This part closes four heat pipes on to a copper base and carries the socket bracket of a server CPU cooler. Take the centre of the base's underside as datum, y along the pipes and z up.

The base is 55 mm wide and 71 mm long, with its top at z = 4.5. The pipes are 6 mm in diameter, with axes at z = 5, x = ±3.25 and ±9.75. From y = ±16 they bend upward on a 15 mm radius; the outer two also lean outward by 38° from the vertical, the inner two by 14°. Everything is soldered in one pass.

The bracket rests on top at z = 12 and presses down with 1,500 N, which mustn't go through the pipes. Its four M3 screws stand at x = ±27.3, y = ±11.5 and reach down to z = 3. Round notches in the base's edges, 5 mm in diameter about x = ±28, y = ±11.5, make room for their tips.

We make 20,000 a year, and the cooler must stay light.

The load is mostly compression and the cooler must be light, so aluminium 6063 will do, nickel plated so that solder wets it. The section is constant along y: it is extruded and sawn to 71 mm, then seat and pipe grooves are milled in one set-up.

A 33 mm bridge covers the pipes' straight part. Beyond it, bays 42 mm wide let the bends rise. The bridge bears on the base beside the grooves, over about 900 mm²: 1,500 / 900 = 1.7 MPa. The ridges between the grooves stop at z = 6.6, clear of the base.

The rebate is 55.6 mm wide and centres the base; small round reliefs free its corners. The screws fall right on the rebate's step, where a drill would wander. Spot faces of 6 mm diameter up to z = 5.2 remove the step there and leave 6.8 mm of M3 thread.

The model, in CadQuery:

```python
"""Cover."""

import cadquery as cq

BASE_W = 55
BASE_L = 71
BASE_T = 4.5
SCREW_D, SCREW_X, SCREW_Y = 3, 27.3, 11.5  # M3 for the socket's bracket
PIPE_Z = 5
GROOVE_D, GROOVE_PITCH = 6.1, 6.5
GROOVE_X = [GROOVE_PITCH * (i - 1.5) for i in range(4)]
COVER_W, COVER_Z, COVER_TOP, COVER_R = 69, 3.2, 12, 2
REBATE_W, RELIEF_D = BASE_W + 0.6, 1
SADDLE_Z = 6.6  # tips of the ridges between the grooves over the pipes
SPOT_D, SPOT_Z = 6, 5.2  # spot faces under the threads, so that drill and tap miss the rebate's step
BAY_W, BRIDGE_L, BAY_R = 42, 33, 3.5
SLOT_W, SLOT_X = 12, 29

cover = (
    cq.Workplane("XY", origin=(0, 0, COVER_Z))
    .box(COVER_W, BASE_L, COVER_TOP - COVER_Z, centered=(True, True, False))
    .edges("|Y and >Z")
    .fillet(COVER_R)
)

rebate = cq.Workplane("XZ").rect(REBATE_W, 2 * BASE_T).extrude(BASE_L, both=True)
saddle = cq.Workplane("XZ").rect(3 * GROOVE_PITCH, 2 * SADDLE_Z).extrude(BASE_L, both=True)
reliefs = (
    cq.Workplane("XZ")
    .pushPoints([(REBATE_W / 2, BASE_T), (-REBATE_W / 2, BASE_T)])
    .circle(RELIEF_D / 2)
    .extrude(BASE_L, both=True)
)
grooves = (
    cq.Workplane("XZ")
    .pushPoints([(x, 0) for x in GROOVE_X])
    .slot2D(2 * PIPE_Z + GROOVE_D, GROOVE_D, 90)
    .extrude(BASE_L, both=True)
)
cover = cover.cut(rebate).cut(saddle).cut(reliefs).cut(grooves)

bays = (
    cq.Workplane("XY")
    .rarray(1, BRIDGE_L + BASE_L, 1, 2)
    .rect(BAY_W, BASE_L)
    .extrude(COVER_TOP)
    .edges("|Z")
    .fillet(BAY_R)
)
slots = (
    cq.Workplane("XY")
    .rarray(2 * SLOT_X + COVER_W, 1, 2, 1)
    .rect(COVER_W, SLOT_W)
    .extrude(COVER_TOP)
    .edges("|Z")
    .fillet(BAY_R)
)
screws = cq.Workplane("XY").rarray(2 * SCREW_X, 2 * SCREW_Y, 2, 2)
cover = (
    cover.cut(bays)
    .cut(slots)
    .cut(screws.circle(SCREW_D / 2).extrude(COVER_TOP))
)

spots = (
    cq.Workplane("XY")
    .rarray(2 * SCREW_X, 2 * SCREW_Y, 2, 2)
    .circle(SPOT_D / 2)
    .extrude(SPOT_Z)
)
result = cover.cut(spots)
```
